A drive wheel of a cleaning robot is pressed to the floor by an upright coil spring, 26 mm outside, and this part is what the spring's upper end pushes against. Take the centre of that end as the datum. An upright steel web faces it 17 mm inboard, with two M5 threads 17 below the datum and 21 to each side. A rubber buffer with an M5 stud, 5 long, hangs inside the coil on its axis and ends the wheel's rise. Spring and buffer together push up with 310 N at most. A wheel cover stands 17.5 outboard, a circuit board begins 15 above, and the base plate lies 49 below. The place is damp; 5,000 are needed yearly.

An angle does this: one leg screwed to the web, one shelf over the spring. It is 3 mm S235, 60 mm wide, laser cut, bent once and zinc plated. The shelf reaches 15 mm past the spring's axis, which leaves 2.5 mm to the wheel cover. An M5 thread in the shelf takes the buffer's stud.

The coil comes within 1 mm of the upright leg, so it would ride on the inside of the bend. I cut an 18 mm window through the bend there. It leaves 42 mm of width, and 310 N × 15.5 mm / 63 mm³ makes 76 MPa at that section, about a third of yield. The leg has two 5.5 mm holes, so the screws can settle the seat square over the spring.

The model, in build123d:

```python
"""Spring seat. The datum, the centre of the spring's upper end, lies at (118, 0, 170); x points outboard and z up."""

import math
from build123d import *

T, BEND_R = 3, 3  # sheet steel
ARM_X = 118
SEAT_Z = 170
FRAME_X = 99.5
SEAT_SCREWS = [(v, SEAT_Z - 17) for v in (-21, 21)]
X = Vector(1, 0, 0)
Z = Vector(0, 0, 1)
CUT = Mode.SUBTRACT
FAR = 700


def slope(degrees):
    return math.tan(math.radians(degrees))


def brick(xs, ys, zs):
    (x0, x1), (y0, y1), (z0, z1) = sorted(xs), sorted(ys), sorted(zs)
    return Solid.make_box(x1 - x0, y1 - y0, z1 - z0, Plane((x0, y0, z0)))


def both(half):
    return -half, half


def block(xs, ys, zs, mode=Mode.ADD):
    add(brick(xs, ys, zs), mode=mode)


def peg(d, at, way, length, draft=0):
    """A cylinder from a point; with draft it narrows on its way."""
    plane = Plane(origin=at, z_dir=way)
    return Solid.make_cone(d / 2, d / 2 - length * slope(draft), length, plane) if draft else Solid.make_cylinder(d / 2, length, plane)


def holes(d, points, way, depth, draft=0):
    add([peg(d, at, way, depth, draft) for at in points], mode=CUT)


def folded(plane, profile, span):
    """Sheet bent along a profile of its middle line, which lies in the plane; span runs along the plane's normal."""
    with BuildPart() as part:
        with BuildSketch(plane.offset(span[0])):
            with BuildLine():
                FilletPolyline(*profile, radius=BEND_R + T / 2)
            trace(line_width=T)
        extrude(amount=span[1] - span[0], dir=plane.z_dir)
    return part.part


FRONT = Plane.XZ
SEAT_PROFILE = [(FRAME_X + T, SEAT_Z - 36), (FRAME_X + T, SEAT_Z + T / 2), (ARM_X + 15, SEAT_Z + T / 2)]

with BuildPart() as seat:
    add(folded(FRONT, SEAT_PROFILE, both(30)))
    holes(5.5, [(FRAME_X + T / 2, v, z) for v, z in SEAT_SCREWS], X, T)
    holes(5, [(ARM_X, 0, SEAT_Z)], Z, T)
    block((FRAME_X, FRAME_X + 1.5 * T + BEND_R), both(9), (SEAT_Z - BEND_R, FAR), CUT)  # the coil clears the bend

result = seat.part
```
